Two half-width server blades lie side by side on a shelf. Something must guide them apart, and come out from the front when one full-width blade takes the row.

Datum: x from the middle of the row, y forward from the bulkhead's front face, z from the shelf's flat.

- Blades: 203 x 50 x 619 mm, inner sides at x = ±5.55, standing on 2 mm ribs.
- The shelf above: underside at z = 52.8. It may sag.
- Bulkhead: 1.2 mm thick, slot 1.5 mm wide at x = −4.5, from z = 16 to 38; 4.8 mm free behind it.
- Shelf: M3 thread at x = 1, y = 575, under a rib.
- The blade on the −x side has an ejector hook, at z = 5 to 7 and y = 610 to 613, reaching 2.5 mm beyond the blade's side. It pulls forward with up to 100 N.

16,000 a year.

A channel of 1 mm galvanised steel, 10 mm wide, fills the space between the blades and leaves each about 0.5 mm at its inner side. It stands on the ribs and ends at z = 52.5, so it props the shelf above after 0.3 mm of sag.

The web is on the −x side, because the hook needs something to pull on there. A notch in its lower edge ends at y = 613, and the 6 mm of web in front is stiffened by the folded front face.

At the rear a 20 mm tab enters the bulkhead's slot. One M3 screw through the lower flange does the rest; 100 N is only about 20 MPa of shear in it. The channel's open side lets an angle driver reach the screw once the blade is out.

At 16,000 a year the blank is pierced and cut in a die. The long bends are made on a brake.

The model, in CadQuery:

```python
"""Blade divider. Here the bulkhead's front face is at y = 193, not 0; x and z are the brief's."""

import cadquery as cq

DEPTH = 812
T, TM = 1.2, 1.0  # sheet of the shelves, and of the divider
ROW = 54
RIBS = [240 + 66 * k for k in range(9)]
RIB_H = 2
TAB = 20
TAB_OUT = 4
UNIT_L = 619
DIVIDER_W = 10
CLAW_Y = (DEPTH - 20, DEPTH - 6)  # the notch ends at the second value, where the hook pulls; the first is not used
BULK_Y = DEPTH - UNIT_L


def about(middle, size):
    return middle - size / 2, middle + size / 2


DIVIDER_SCREW = (1, RIBS[-1], RIB_H + TM)


def block(xs, ys, zs):
    """A box between these faces."""
    size = [abs(b - a) for a, b in (xs, ys, zs)]
    return cq.Workplane(origin=(min(xs), min(ys), min(zs))).box(*size, centered=False)


w, h = DIVIDER_W / 2, ROW - T - 0.3

channel_y = (BULK_Y, DEPTH - 25)
channel = (
    block((-w, w), channel_y, (RIB_H, h))
    .edges("|Y and <X").fillet(2 * TM)
    .cut(block((-w + TM, w), channel_y, (RIB_H + TM, h - TM)).edges("|Y and <X").fillet(TM))
)

front_z = (RIB_H, h - 1)
front = (
    block((-w, w), (DEPTH - 22, DEPTH), front_z)
    .edges("|Z and <X and >Y").fillet(2 * TM)
    .cut(
        block((-w + TM, w), (DEPTH - 22, DEPTH - TM), front_z)
        .edges("|Z and <X and >Y").fillet(TM)
    )
)

divider = (
    channel.union(front)
    .union(block((-w, -w + TM), (DEPTH - 26, DEPTH - 20), (RIB_H + 3, h - 3)))
    .cut(block((-w, -w + TM), (DEPTH - 25, CLAW_Y[1]), (0, RIB_H + 6)))
    .union(block((-w, -w + TM), (BULK_Y - TAB_OUT, BULK_Y), about(ROW / 2, TAB)))  # enters the bulkhead
    .cut(cq.Workplane(origin=DIVIDER_SCREW).circle(3.4 / 2).extrude(-T))
)

result = divider
```
